This part closes the right half of the opening in a drone's back and blends the wing into the body. The datum is the spar-tube axis on the aircraft's middle plane: x forward, y outboard, z up, in mm.
- A 27 mm spar tube passes through and is bonded in.
- Body opening: x −268 to 145, floor at z −48. The body's outer surface continues across it.
- Wing-box wall at y 40, with a 6 mm pin at x −100, z −2, and a 42 × 16 connector at x −56, z −2. A hatch covers the box between the two fairings, out to y 40.
- Two M4 bolts come down through a deck with its underside at z 34.3: x 60 and −170, y 22. The wall has windows there. These, and the holes for pin and bolts, are long enough in x for the nylon's growth.
- The wing starts at y 172: chord 285, nose at x 85, z −8, 18.5% thick, 3.5% camber, skins 0.8. A 2 mm hinge wire ends at x −135, z −2. Leads pass between x −104 and −32.
- Torque about the tube: 24 N m, held by the pin.
- Sun heats it to 70 °C; the opening hardly grows. Twelve a year.

Double curves outside and bosses inside, twelve times a year, point to one sintered PA12 piece. The body surface is about 0.85 mm thick, the fillet into the wing 1.1 mm and the root rib 1.4 mm.

Nylon grows, and the spar tube is the fixed point. I leave 2.2 mm behind and 1.3 mm ahead, 0.8 to 0.9% of each distance from the tube, and 0.6 mm underneath.

The pin enters a 20 mm deep bore. 24 N m over 100 mm is 240 N, or 2 MPa on the nylon. Two tongues, 16 wide and 7.8 deep, reach through the wall to the bolts. They hold threaded inserts, lie 0.2 mm under the deck so that the bolts draw them up, and have 1.5 mm chamfers that lead them in.

Outboard, an 8 mm spigot fits inside the wing skins and gives them a bonding face. One opening behind the tube passes the leads.

CAD program (build123d, mm):

```python
"""Right root fairing.

It is drawn as the left one, with z = 0 lying 2 mm below the spar tube's axis, and mirrored to -y. The result is placed
on the standing aircraft: floor at z = 0, main axles at x = 0, nose up by 2.7 degrees.
"""

import math
from functools import cache
from build123d import *

GLUE = 0.1  # bond line
SEAM = 0.3  # gap round a removable panel
PRINT_WALL, PRINT_FIT = 0.8, 0.3  # sintered pieces: wall, and play of a hole on its pin or tube
FUSELAGE = [(-1000, 55, -4, -58, -76), (-850, 70, 8, -66, -129), (-650, 94, 23, -99, -192), (-450, 119, 35, -129, -245),
            (-250, 141, 43, -149, -282), (-50, 156, 44, -161, -304), (150, 161, 44, -167, -315), (350, 152, 29, -177, -321),
            (550, 129, -17, -199, -324), (700, 104, -75, -226, -326), (820, 77, -137, -254, -326), (900, 51, -191, -272, -319),
            (950, 28, -235, -280, -305), (972, 13, -262, -282, -294), (979, 5, -276, -282, -287)]
NOSE_X = FUSELAGE[-1][0]
SECTION = {1: (3.6, 0.11), -1: (5.4, 0.39)}  # above and below the chine: fullness, and how the side leans in
SHELL_WALL = 1
SADDLE_X, SADDLE_Z = (-268, 145), -46  # the opening that the wing root fairings fill
SADDLE_GAP = (2.2, 1.3, 0.6)
HATCH_W, HATCH_T, HATCH_Z = 80, 1, 43.3
WING_FOIL = (0.185, 0.035)  # thickness and camber, as shares of the chord
WING_LE, WING_CHORD, WING_Z, WING_WALL = 85, 285, -6, 0.8
NACELLE_Y = 1010
NACELLE_W = 88
ROOT_Y = HATCH_W / 2 + SEAM
PANEL_Y = 172
WING_BLEND, BLEND_WALL = (38, 32, 11, 17), 1.1  # how far the root fillet reaches: ahead, behind, above, below
TIP_Y = NACELLE_Y + NACELLE_W / 2
PLY = 3
DECK_Z = HATCH_Z - HATCH_T - 3
TONGUE_XS, TONGUE_W, TONGUE_H, TONGUE_LEAD, BOLT_Y = (60, -170), 16, 8, 1.5, 22
TONGUE_Z = DECK_Z - PLY - 0.2  # top of the tongues, which the wing bolts draw up to the deck
WING_PIN_X, PLUG_X, PLUG_SIZE = -100, -56, (42, 16)
TILT_Z = 2  # height of spar tube and tilt axis
SPAR_TUBE = (27, 25)
WING_PLY = 2
REAR_SPAR_X = -118.5
SPIGOT = 8
RIB_END_X = REAR_SPAR_X + WING_PLY / 2 + GLUE
WIRE_D = 2
AILERON_X = -135
AILERON_Z = 0
WHEEL_D = 75
MAIN_AXLE, NOSE_AXLE = (-187, -523), (496, -555)
STANCE_PITCH = math.degrees(math.atan2(MAIN_AXLE[1] - NOSE_AXLE[1], NOSE_AXLE[0] - MAIN_AXLE[0]))
STANCE = Pos(0, 0, WHEEL_D / 2) * Rot(0, -STANCE_PITCH, 0) * Pos(0, 0, -MAIN_AXLE[1]) * Pos(-MAIN_AXLE[0], 0, 0)
X, Y, Z = Vector(1, 0, 0), Vector(0, 1, 0), Vector(0, 0, 1)
CUT = Mode.SUBTRACT


def frame_at(at, z, x=None):
    return Location(Plane(at, z_dir=z) if x is None else Plane(at, x_dir=x, z_dir=z))


def block(xs, ys, zs, mode=Mode.ADD):
    with Locations((min(xs), min(ys), min(zs))):
        return Box(*(abs(b - a) for a, b in (xs, ys, zs)), align=Align.MIN, mode=mode)


def barrel(at, way, d, length, mode=Mode.ADD):
    with Locations(frame_at(at, way)):
        return Cylinder(d / 2, length, align=(Align.CENTER, Align.CENTER, Align.MIN), mode=mode)


def area(xs, ys, mode=Mode.ADD, r=0):
    with Locations((sum(xs) / 2, sum(ys) / 2)):
        sizes = abs(xs[1] - xs[0]), abs(ys[1] - ys[0])
        return RectangleRounded(*sizes, r, mode=mode) if r else Rectangle(*sizes, mode=mode)


def about(middle, size):
    return middle - size / 2, middle + size / 2


def handed(part, side, lying=Location()):
    """The left piece (side 1) or its mirror image (-1). lying: how a long piece lies slantwise in the printer's chamber."""
    with BuildPart() as p:
        add(part.moved(lying))
        if side < 0:
            mirror(about=Plane.XZ, mode=Mode.REPLACE)
    return p.part


def mirrored(place, across=Y):
    """The right-hand place for a left-hand one; across is the piece's own axis that the mirror turns round."""
    p = Plane(place)
    origin, x, z = (Vector(v.X, -v.Y, v.Z) for v in (p.origin, p.x_dir, p.z_dir))
    return frame_at(origin, -z if across == Z else z, -x if across == X else x)


def across_y(y):
    """The place of a rib, drawn in (x, z)."""
    return frame_at((0, y, 0), -Y, X)


LYING = {"fairing": Rot(0, 41, 0), "fin": Rot(45, 0, 0), "surface": Rot(45, 0, 0), "tip": Rot(49, 0, 0) * Pos(0, -TIP_Y, 0)}


def row(x):
    """Half width, top, chine and belly at x, on smooth curves through the rows."""
    xs = [r[0] for r in FUSELAGE]
    k = min(max(sum(x > v for v in xs) - 1, 0), len(xs) - 2)

    def slope(i, c):
        a = min(max(i - 1, 0), len(xs) - 3)
        (x0, x1, x2), (v0, v1, v2) = xs[a:a + 3], (r[c] for r in FUSELAGE[a:a + 3])
        d0, d1 = (v1 - v0) / (x1 - x0), (v2 - v1) / (x2 - x1)
        return 0 if d0 * d1 == 0 else d0 + (d1 - d0) * (2 * xs[i] - x0 - x1) / (x2 - x0)

    h = xs[k + 1] - xs[k]
    t = (x - xs[k]) / h
    return [(1 + 2 * t) * (1 - t) ** 2 * FUSELAGE[k][c] + t * (1 - t) ** 2 * h * slope(k, c)
            + t * t * (3 - 2 * t) * FUSELAGE[k + 1][c] + t * t * (t - 1) * h * slope(k + 1, c) for c in (1, 2, 3, 4)]


def half_sizes(x, up):
    """Half width, chine height, signed height and inward lean of the part above (1) or below (-1) the chine."""
    w, top, chine, belly = row(x)
    h = (top if up > 0 else belly) - chine
    return w, chine, h, 0.9 * w * math.tanh(SECTION[up][1] * abs(h) / (0.9 * w))


def hull_point(x, t, up, wall=0.0):
    """A point of the section at x, from the left chine (t = 0) over the crown or belly to the right one (2), wall under the skin."""
    if wall:
        p, e = hull_point(x, t, up), 0.01
        n = (hull_point(x + e, t, up) - hull_point(x - e, t, up)).cross(hull_point(x, t + e, up) - hull_point(x, t - e, up)).normalized() * up
        return p + Vector(0, n.Y, n.Z) * (wall / (1 - n.X ** 2))
    (w, chine, h, lean), n = half_sizes(x, up), SECTION[up][0]
    c, s = math.cos(t * math.pi / 2), math.sin(t * math.pi / 2)
    size = (abs(c) ** n + abs(s) ** n) ** (-1 / n)
    return Vector(x, (w - lean * s * size) * c * size, chine + h * s * size)


def hull_curve(x, up, wall=0.0, past=0.0, count=24):
    """The section's points from chine to chine; both ends reach past the chine by past."""
    start = hull_point(x, 0, up, wall)
    way = (hull_point(x, 0.01, up, wall) - start) / 0.01
    t = (row(x)[2] - up * past - start.Z) / way.Z
    end, t = start + way * t, max(t, 0)
    return [end, *(hull_point(x, t + (2 - 2 * t) * k / count, up, wall) for k in range(1, count)), Vector(x, -end.Y, end.Z)]


def hull_side(x, z):
    """Half width of the fuselage at a place above the chine."""
    (w, chine, h, lean), n = half_sizes(x, 1), SECTION[1][0]
    r = (z - chine) / h
    return (w - lean * r) * (1 - abs(r) ** n) ** (1 / n)


def curve(points):
    return Edge.make_spline(points, parameters=list(range(len(points))))


def closed(*edges):
    """A wire of curves, each joined to the next by a line where their ends lie apart."""
    links = [[a, Edge.make_line(a @ 1, b @ 0)] if (a @ 1 - b @ 0).length > 1e-6 else [a] for a, b in zip(edges, edges[1:] + edges[:1])]
    return Wire([e for link in links for e in link])


def stations(x0, x1):
    """Places of the sections from x0 to x1; they close up toward the nose, and at both ends."""
    a, b = (math.sqrt(NOSE_X + 3 - x) for x in (x0, x1))
    count = max(round(a - b), 4)
    return [NOSE_X + 3 - (a + (b - a) * k / count) ** 2 for k in sorted([0.4, count - 0.4, *range(count + 1)])]


@cache
def hull(x0, x1, up, wall=0.0, past=0.0):
    """The solid fuselage above or below the chine from x0 to x1; with wall, the room inside it."""
    return Solid.make_loft([closed(curve(hull_curve(x, up, wall, past))) for x in stations(x0, x1)])


def foil_point(u, up, chord, foil, edge=1.2):
    """A point of a NACA four-digit section at u of the chord, whose trailing edge is 2 x edge thick."""
    thick, camber = foil
    half = 5 * thick * (0.2969 * math.sqrt(u) - 0.126 * u - 0.3516 * u ** 2 + 0.2843 * u ** 3 - 0.1036 * u ** 4)
    mean = camber * (1 - ((u - 0.4) / (0.4 if u < 0.4 else 0.6)) ** 2)
    return Vector(-u * chord, 0, (mean + up * half) * chord + up * edge * u)


def foil_curve(nose, chord, foil, up, wall=0.0, last=1.0, edge=1.2, count=14):
    """The upper or lower side from the nose to last of the chord, wall under the skin."""
    points = [Vector(-wall, 0, 0)]
    for k in range(1, count + 1):
        u = last * (k / count) ** 2
        way = (foil_point(u + 1e-4, up, chord, foil, edge) - foil_point(u - 1e-4, up, chord, foil, edge)).normalized()
        points.append(foil_point(u, up, chord, foil, edge) + Vector(-way.Z, 0, way.X) * up * wall)
    return [p + Vector(nose) for p in points]


def foil_wire(upper, lower):
    """One curve round the nose, closed by a line across the tail."""
    return closed(curve(upper[::-1] + lower[1:]))


def foil(nose, chord, shape, wall=0.0, last=1.0, edge=1.2):
    return foil_wire(*(foil_curve(nose, chord, shape, up, wall, last, edge) for up in (1, -1)))


def wing_foil(y, wall=0.0, to_x=WING_LE - WING_CHORD):
    return foil((WING_LE, y, WING_Z), WING_CHORD, WING_FOIL, wall, (WING_LE - to_x) / WING_CHORD, 0.5)


def fillet_body(nose, chord, shape, reach, side, sink, inner_y, last=1.0, wall=0.0, short=0.0):
    """The fillet that runs from a section at nose into a wall at y = side(x, z), sink deep, and on to inner_y; with wall, the room inside it, which ends short of the rear edge."""
    ahead, behind, above, below = reach
    way = math.copysign(1, inner_y - nose[1])

    def rib(p, under, up):
        u = (nose[0] - p.X) / (chord * last)
        swell = (above if up > 0 else -below) * math.sqrt(u / (u + 0.04)) * (1 - 0.6 * u * u)
        x, z = p.X + ahead - (ahead + behind) * u, p.Z + swell
        corners = p, Vector(p.X, side(p.X, p.Z), p.Z), Vector(x, side(x, z) + way * sink, z - swell * sink / 10)
        return [corner + under - p + Y * way * wall for corner in corners]

    ribs = [[rib(*pair, up) for pair in zip(*(foil_curve(nose, chord, shape, up, w, last - short / chord, 0.5) for w in (0, wall)))] for up in (1, -1)]
    rings = [foil_wire(*([a * (1 - t) ** 2 + b * 2 * t * (1 - t) + c * t * t for a, b, c in half] for half in ribs)) for t in (0, 0.2, 0.4, 0.6, 0.8, 1)]
    inner = foil_wire(*([Vector(c.X, inner_y, c.Z) for _, _, c in half] for half in ribs))
    faces = [*Shell.make_loft(rings).faces(), *Shell.make_loft([rings[-1], inner], True).faces(), Face(rings[0]), Face(inner)]
    return Solid(Shell(faces)).fix()


def make_root_fairing(side=1):
    x0, x1 = SADDLE_X[0] + SADDLE_GAP[0], SADDLE_X[1] - SADDLE_GAP[1]
    root = (WING_LE, PANEL_Y, WING_Z), WING_CHORD, WING_FOIL, WING_BLEND, hull_side
    inside = hull(x0 - 6, x1 + 6, 1, PRINT_WALL + 0.05, 1)
    with BuildPart() as frame:  # root rib with its tongues and bosses
        with BuildSketch(Plane.XZ.offset(-ROOT_Y)):
            Polygon((x0, 60), (x0, 30), (-190, 22), (-112, -14), (-20, -20), (20, -20), (80, 22), (x1, 32), (x1, 60), align=None)
        extrude(amount=-1.4)
        barrel((0, ROOT_Y, TILT_Z), Y, SPAR_TUBE[0] + 4, 16)
        barrel((WING_PIN_X, ROOT_Y, 0), Y, 11, 22)
        block(about(PLUG_X, PLUG_SIZE[0] + 3), (ROOT_Y, ROOT_Y + 8), about(0, PLUG_SIZE[1] + 3))
        for x in TONGUE_XS:
            with BuildPart() as tongue:
                block(about(x, TONGUE_W), (BOLT_Y - 8, ROOT_Y + 1), (DECK_Z - PLY - TONGUE_H, TONGUE_Z))
                chamfer(tongue.edges().group_by(Axis.Y)[0], TONGUE_LEAD)
        for x in (x0 + 0.8, -170, 60, x1 - 0.8):
            block(about(x, 1.6), (ROOT_Y, 125), (28, 60))
        add(hull(x0 - 4, x1 + 4, 1, SHELL_WALL / 2), mode=Mode.INTERSECT)
    with BuildPart() as p:
        add(hull(x0 - 5, x1 + 5, 1))
        add(fillet_body(*root, 0.7, 30))
        block((x0, x1), (ROOT_Y, 200), (SADDLE_Z + SADDLE_GAP[2], 100), Mode.INTERSECT)
        add(inside, mode=CUT)
        add(Solid.make_loft([wing_foil(y, WING_WALL + GLUE, RIB_END_X) for y in (PANEL_Y - 1, PANEL_Y + SPIGOT)]))
        add(fillet_body(*root, 1.5, 28, 1, BLEND_WALL, 11.5), mode=CUT)
        add(Solid.make_loft([wing_foil(y, 2.2, RIB_END_X + 1.5) for y in (PANEL_Y + 0.4, PANEL_Y + SPIGOT + 1)]), mode=CUT)
        barrel((0, PANEL_Y - 8, TILT_Z), Y, SPAR_TUBE[0] + 4, 8 + SPIGOT)
        barrel((AILERON_X, PANEL_Y - 10, AILERON_Z), Y, 7, 9.5)
        add(frame.part)
        barrel((0, 0, TILT_Z), Y, SPAR_TUBE[0] + PRINT_FIT, 200, CUT)
        barrel((WING_PIN_X, ROOT_Y, 0), Y, 6 + PRINT_FIT, 20, CUT)
        barrel((AILERON_X, PANEL_Y - 8.5, AILERON_Z), Y, WIRE_D + PRINT_FIT, 10, CUT)
        block(about(PLUG_X, PLUG_SIZE[0] + PRINT_FIT), (ROOT_Y, ROOT_Y + 9), about(0, PLUG_SIZE[1] + PRINT_FIT), CUT)
        add(Solid.extrude(lead_way().moved(across_y(PANEL_Y - 3)), Y * 6), mode=CUT)
        for x in TONGUE_XS:
            barrel((x, BOLT_Y, DECK_Z - PLY - TONGUE_H), Z, 5, TONGUE_H, CUT)
    return handed(p.part, side, LYING["fairing"])


def lead_way():
    """The opening for the leads behind the main spar."""
    with BuildSketch() as s:
        area((-104, -32), (-9, 13), r=10.5)
    return s.sketch.face()


make = make_root_fairing
place = LYING["fairing"].inverse()

result = STANCE * mirrored(place) * make(-1)
```
